The robot's lid comes off by thumb each time the battery is charged, and otherwise keeps battery and headband in place, even upside down. Quantity: 200 a year. Use is indoors.

Datum: middle of the head's top rim, x left, y rear, z up. The head is 66 mm square outside with corners cut by 5, and its side walls' inner faces are at x ±31.2. Each side wall has a recess, 0.6 deep, at z −16, from y −16.4 to 4.4.

Round the rim lies a loose headband, 72 mm square outside, its lower edge at z −3.4 and its top at z 1.2. Its opening is 65.8 square with corners cut by 8.5. The battery's holder ends in a grip, 16 × 14 mm at y −11, whose top is at z 5.3. It must not rise by more than half a millimetre. Holder and 22 g pack together press up with some 0.3 N when the robot is turned over. Nothing may stand higher than z 20.

A thumb has to open it, so I use two soft snap arms and no screws. Each is 1.4 mm thick and 20 wide, with its barb 16 mm below the rim and an overlap of 0.5 mm. Strain is 1.5 × 1.4 × 0.5 / 16² = 0.4 %, which PLA bears even across its layers. That matters because the lid prints top face down with the arms standing up.

The outline is 65.4 mm square with corners cut by 8.4, so it passes through the headband with 0.2 mm to spare. A skirt of 2.2 mm and a 5 mm bevel bring the top to z 7.2. With a roof 1.6 mm thick, the underside is at z 5.6, 0.3 mm above the grip, and the holder can't climb out.

On each side a lug 20 mm wide reaches 1 mm past the edge. It lies on the headband, which juts out 2.3 mm farther, so a thumb can't get under the lug itself. Instead it pushes up the headband's lower edge, which stands 3 mm out from the head, and the headband lifts the lid by the lug. Layers of 0.1 mm keep the bevel smooth.

CAD program (CadQuery, mm):

```python
"""Lid."""

import math
import cadquery as cq

PLAY = 0.2
BODY = 66
WALL = 1.8
BASE_Z = 52.4
BASE_H = 25
HEAD_H = 32.6
SEAM_Z, INSIDE = BASE_Z + BASE_H, BODY / 2 - WALL
TOP_Z = SEAM_Z + HEAD_H
SNAP_Y = -6
SNAP_W = 20
CATCH = 35
LID_SNAP_T, LID_SNAP_L, LID_BARB = 1.4, 16, 0.7
SNAP_YS = (SNAP_Y - SNAP_W / 2, SNAP_Y + SNAP_W / 2)
LID_SNAP_Z = TOP_Z - LID_SNAP_L
BAND_WEB = 1.2
LID, LID_CORNER, LID_SKIRT, LID_BEVEL, LID_T = 65.4, 8.4, 2.2, 5, 1.6
LUG_W, LUG_OUT = 20, 1
SIDES = (1, -1)


def octagon(size, corner, inset=0, z=0):
    """A square with cut corners, drawn in by inset."""
    a = size / 2 - inset
    b = a - (corner - inset * (2 - math.sqrt(2)))
    points = [(a, -b), (a, b), (b, a), (-b, a), (-a, b), (-a, -b), (-b, -a), (b, -a)]
    return cq.Wire.makePolygon([cq.Vector(x, y, z) for x, y in points], close=True)


def prism(points, ys):
    """An outline in x and z, drawn through from one y to the other."""
    return cq.Workplane("XZ", origin=(0, max(ys), 0)).polyline(points).close().extrude(abs(ys[1] - ys[0]))


def barb_nose(high):
    """How far a barb's 30 degree lead-in reaches past its tip."""
    return 0.2 + high * math.sqrt(3)


def barb(side, z, way, height, play=0):
    """A snap barb at a side wall, tip at z: a lead-in toward way (1 up, -1 down), a steep catch behind."""
    root, high = INSIDE - PLAY, height + play
    points = [
        (root, z - way * (0.2 + high * math.tan(math.radians(CATCH)))),
        (root + high, z - way * 0.2),
        (root + high, z + way * 0.2),
        (root, z + way * barb_nose(high)),
    ]
    return prism([(side * x, v) for x, v in points], (SNAP_YS[0] - 4 * play, SNAP_YS[1] + 4 * play))


top, tip = LID_SKIRT + LID_BEVEL, LID_SNAP_Z - TOP_Z
end, arm_out, arm_in = tip - barb_nose(LID_BARB), INSIDE - PLAY, INSIDE - PLAY - LID_SNAP_T

outer = [octagon(LID, LID_CORNER, inset, z) for inset, z in ((0.3, 0), (0, 0.3), (0, LID_SKIRT), (LID_BEVEL, top))]
inner = [octagon(LID, LID_CORNER, inset, z) for inset, z in ((2.4, 0), (2.4, LID_SKIRT), (LID_BEVEL + 0.8, top - LID_T))]
lid = cq.Workplane(obj=cq.Solid.makeLoft(outer, True)).cut(cq.Workplane(obj=cq.Solid.makeLoft(inner, True)))

for s in SIDES:
    # thumb lug: the bevel runs on over the band and keeps it down
    lug = [(LID / 2 - 1, BAND_WEB), (LID / 2 + LUG_OUT, BAND_WEB), (LID / 2 + LUG_OUT, BAND_WEB + 0.4), (LID / 2 - 1, LID_SKIRT + 1)]
    lid = lid.union(prism([(s * x, z) for x, z in lug], (-LUG_W / 2, LUG_W / 2)))
    arm = [(arm_out, end), (arm_out, LID_SKIRT + 0.5), (arm_in, LID_SKIRT + 1.5), (arm_in, end)]
    lid = lid.union(prism([(s * x, z) for x, z in arm], SNAP_YS))
    lid = lid.union(barb(s, tip, -1, LID_BARB))

result = lid
```
